Seal the side covers of a robot's forearm against coolant and hosing, IP67. There is a cover on each side, so 6,000 seals a year.

Datum: the wrist's bending axis, x forward, z up, in the plane of the joint.
- The cover's edge is a long oval: half circles of 38.5 mm radius about x = 5 and x = −180, joined by straight sides.
- Ten M3 screws pull it down, at (31, ±22), (−20, ±34), (−76, ±34), (−131, ±34) and (−194, ±31).
- The cover's wall is 2.5 mm thick and the forearm's rim 4 mm wide along the sides, 6 mm at the rear end and over 10 mm at the front. Both widen to bosses of about 5 mm radius at the screws.
- Belts run inside, so nothing may hang into the opening.

Both faces are machined flat. Technicians open the covers for belt changes and must be able to refit the seal without glue.

Coolant and grease call for nitrile rubber. With flat faces and a flat outline, a ring cut from 1 mm sheet with a steel-rule die is enough; the screws squeeze it by a fifth, to 0.8 mm.

The outer edge is cut 0.1 mm inside the cover's. Squeezed by a fifth, the 2.4 mm under the cover's wall spread to 3 mm, half of that outward, so a thin line of rubber stands about 0.2 mm proud of the cover. It does no harm. The band is 3.4 mm wide along the sides and swells to a 4 mm radius round each screw.

The band's inner edge lies 3.5 mm inside the cover's. At 4.5 mm it would pass the forearm's 4 mm rim and hang 0.5 mm into the opening, 1.2 mm at the rear end. At 3.5 mm it still covers the cover's 2.5 mm wall, and leaves 0.5 mm of rim for the rubber, which is squeezed 0.3 mm inward. Round the screws, a 5 mm radius would fill the forearm's bosses, and the squeezed rubber would stand about 0.5 mm into the opening; 4 mm leaves room for it.

The screws pass through 3.4 mm holes in the gasket. They hold it in place during fitting, without glue, and keep it from creeping into the belts. At least 2.6 mm of rubber remains outside each hole and 2.3 mm inside it, so water can't take a short way round a screw.

The outline is the same above and below the middle, so one gasket fits either side of the forearm.

CAD program (build123d, mm):

```python
"""Forearm gasket, drawn flat on z = 0: x forward from the wrist's bending axis, y for the brief's z."""

import math
from collections import namedtuple
from build123d import *

ARM_LENGTH = 345  # shoulder axis to elbow axis
ROLL_Z = 40
COVER_WALL = 2.5
STOCK = 1.5
GASKET = 1
CLEARANCE = {2.5: 2.9, 3: 3.4, 4: 4.5, 5: 5.5, 6: 6.6, 8: 9}
SHOULDER_R = 63
ELBOW_R = 54
TURRET_PAD = (255, 289, 42, 4)
TURRET_COVER_H = 11
CHEEK_FRONT_R, CHEEK_BACK_R = 950, 1900  # hollow front edge, full back edge
ARM_COVER_H, ARM_COVER_EDGE = (15, 20), 20  # height at shoulder and elbow, width of the rounded edge
ARM_SCREW_IN = 4.5
ARM_SCREW_PLACES = (0.03, 0.115, 0.2, 0.29, 0.39, 0.465, 0.545, 0.635, 0.735, 0.835, 0.895, 0.955)  # along the outline
ELBOW_BACK, ELBOW_FRONT, NECK_R = -58, 92, 46
ELBOW_ROWS = [(ELBOW_BACK - STOCK, -38, 91, 58, 4.6), (ELBOW_BACK + 8, -39, 92, 59, 4.6), (-20, -43, 93, 60, 4.6), (14, -44, 93, 60, 4.6), (40, -41, 91, 58, 3.6), (60, -36, 89, 54, 2.8),
              (75, -28, 87.5, 50, 2.3), (85, -15, 86.5, 47.5, 2.05), (ELBOW_FRONT + STOCK, ROLL_Z - NECK_R, ROLL_Z + NECK_R, NECK_R, 2)]
ELBOW_COVER_H, ELBOW_COVER_EDGE = 22, 15
TINE_AHEAD = 5
FOREARM_COVER_X, FOREARM_COVER_R, FOREARM_COVER_H, FOREARM_COVER_EDGE, FOREARM_COVER_TAPER = -180, 38.5, 11, 12, 16
FOREARM_SCREWS = [(x, z * side) for x, z in ((31, 22), (-20, 34), (-76, 34), (-131, 34), (-194, 31)) for side in (-1, 1)]
Cover = namedtuple("Cover", "outline screws m seat height edge slope")


def arm_outline(inset):
    """A cheek from the side: two hubs, joined by a hollow arc in front and a full one behind."""
    low, high = Vector(0, 0), Vector(0, ARM_LENGTH)
    touch = []
    for radius, way in ((CHEEK_FRONT_R, 1), (CHEEK_BACK_R, -1)):
        a, b = radius + way * SHOULDER_R, radius + way * ELBOW_R
        y = (a * a - b * b + ARM_LENGTH ** 2) / (2 * ARM_LENGTH)
        centre = Vector(math.sqrt(a * a - y * y), y)
        ends = [hub + (centre - hub).normalized() * way * (r - inset) for hub, r in ((low, SHOULDER_R), (high, ELBOW_R))]
        touch.append((ends[0], centre + ((ends[0] + ends[1]) / 2 - centre).normalized() * (radius + way * inset), ends[1]))
    front, back = touch
    return Wire([Edge.make_three_point_arc(*front), Edge.make_three_point_arc(front[2], high + Vector(0, ELBOW_R - inset), back[2]),
                 Edge.make_three_point_arc(*back[::-1]), Edge.make_three_point_arc(back[0], low - Vector(0, SHOULDER_R - inset), front[0])])


def forearm_outline(inset):
    r = FOREARM_COVER_R - inset
    back = FOREARM_COVER_X + max(inset - COVER_WALL, 0) * FOREARM_COVER_TAPER / FOREARM_COVER_EDGE
    return Wire([Edge.make_three_point_arc((TINE_AHEAD, -r), (TINE_AHEAD + r, 0), (TINE_AHEAD, r)), Edge.make_line((TINE_AHEAD, r), (back, r)),
                 Edge.make_three_point_arc((back, r), (back - r, 0), (back, -r)), Edge.make_line((back, -r), (TINE_AHEAD, -r))])


def pad_outline(bottom, top, half, n):
    """Outlines of a cover at the back of the turret or elbow: x across, y down."""
    def outline(inset):
        quarters = []
        for k in range(48):
            c, s = math.cos(k * math.pi / 24), math.sin(k * math.pi / 24)
            r = (abs(c) ** n + abs(s) ** n) ** (-1 / n)
            quarters.append(((half - 0.5 - inset) * r * c, -(top + bottom) / 2 + ((top - bottom) / 2 - 0.5 - inset) * r * s))
        return Wire([Edge.make_spline(quarters, periodic=True, parameters=list(range(49)))])
    return outline


def along(outline, inset, places):
    return [(p.X, p.Y) for p in (outline(inset).position_at(u) for u in places)]


TURRET_OUTLINE, ELBOW_OUTLINE = pad_outline(*TURRET_PAD), pad_outline(*ELBOW_ROWS[0][1:])
COVER = {
    "arm": Cover(arm_outline, along(arm_outline, ARM_SCREW_IN, ARM_SCREW_PLACES), 4, 4, ARM_COVER_H[0], ARM_COVER_EDGE, (ARM_COVER_H[1] - ARM_COVER_H[0]) / ARM_LENGTH),
    "forearm": Cover(forearm_outline, FOREARM_SCREWS, 3, 3, FOREARM_COVER_H, FOREARM_COVER_EDGE, 0),
    "turret": Cover(TURRET_OUTLINE, along(TURRET_OUTLINE, 5, (0.1, 0.4, 0.6, 0.9)), 4, 4, TURRET_COVER_H, 10, 0),
    "elbow": Cover(ELBOW_OUTLINE, along(ELBOW_OUTLINE, 5, (0, 0.14, 0.36, 0.5, 0.64, 0.86)), 4, 4, ELBOW_COVER_H, ELBOW_COVER_EDGE, 0)}


def opening(name, rim):
    """The opening under a cover: inside its rim and round its screw bosses."""
    cover = COVER[name]
    with BuildSketch() as sketch:
        add(Face(cover.outline(rim)))
        with Locations(*cover.screws):
            Circle(cover.m + 1, mode=Mode.SUBTRACT)  # the forearm's bosses are 1 larger, which leaves room for squeezed rubber
    return sketch.sketch


name = "forearm"

cover = COVER[name]
with BuildPart() as gasket:
    with BuildSketch():
        add(Face(cover.outline(0.1)))
        add(opening(name, 3.5), mode=Mode.SUBTRACT)
        with Locations(*cover.screws):
            Circle(CLEARANCE[cover.m] / 2, mode=Mode.SUBTRACT)
    extrude(amount=GASKET)

result = gasket.part
```
